Each drive wheel of a 60 kg indoor robot moves up and down on a pair of these; we need 800 a year. Take the bottom of the socket in the wheel carrier as z = 0.

The socket is Ø12 and 12 mm deep. Below it lie 15 mm of carrier with a countersunk 6.6 mm hole from underneath. Above, the part runs in a ball bushing of 12 mm bore, 57 mm long, from z = 29 to 86 on a level floor. The bushing's block ends at z = 88. The carrier rises 15 mm and drops 20 mm. The drop must end softly on that block, on a 3 mm rubber ring held at the part's top.

Worst load: 294 N on the wheel, 41 mm to the side of the pair.

Balls run directly on this surface, so it has to be hard. I cut it from induction-hardened shaft, whose core stays soft enough to tap. The diameter is Ø12 h6, as such shaft is sold, with no further grinding: the 12 mm bushing needs 11.989 to 12.000 mm, and a rod ground to Ø11.96 would be 0.04 mm loose in it. A socket reamed to 12 H7 takes it.

The length follows from the drop: 88 + 20 + 3 = 111 mm. Both ends have M6 threads 14 mm deep. The lower one takes a 25 mm countersunk screw that enters 10 mm after the carrier's 15. The upper one takes the screw and washer that hold the rubber ring.

The wheel's offset bends the pair by 294 × 41 = 12 Nm, 6 Nm each. The weakest section is at the socket's mouth, where the thread still hollows the rod: 6,000 / 159 mm³ = 38 MPa at Ø12, which is low for this steel. The 0.5 mm chamfers help it into bushing and socket.

The model, in FreeCAD:

```python
"""Guide rod."""

import FreeCAD as App
import Part
from FreeCAD import Vector

SKIRT = 105
WHEEL_D = 140
AXLE_Z = WHEEL_D / 2
ROD_D = 12
DROOP = 20
CARRIER_TOP = AXLE_Z + 15
ROD_SEAT = 12
GUIDE_H = 56
BUFFER_T = 3
ROD_LOW, ROD_TOP = CARRIER_TOP - ROD_SEAT, SKIRT + GUIDE_H + DROOP + BUFFER_T
ROD_L, ROD_TAP = ROD_TOP - ROD_LOW, 14

ROD_R = ROD_D / 2  # h6, the shaft as sold

rod = Part.makeCylinder(ROD_R, ROD_L)
rod = rod.makeChamfer(0.5, [e for e in rod.Edges if isinstance(e.Curve, Part.Circle)])
for z, inward in ((0, Vector(0, 0, 1)), (ROD_L, Vector(0, 0, -1))):  # M6 in both ends
    end = Vector(0, 0, z)
    rod = rod.cut(Part.makeCylinder(3, ROD_TAP, end, inward))
    rod = rod.cut(Part.makeCylinder(2.5, ROD_TAP + 3, end, inward))

result = rod
Part.show(result)
```
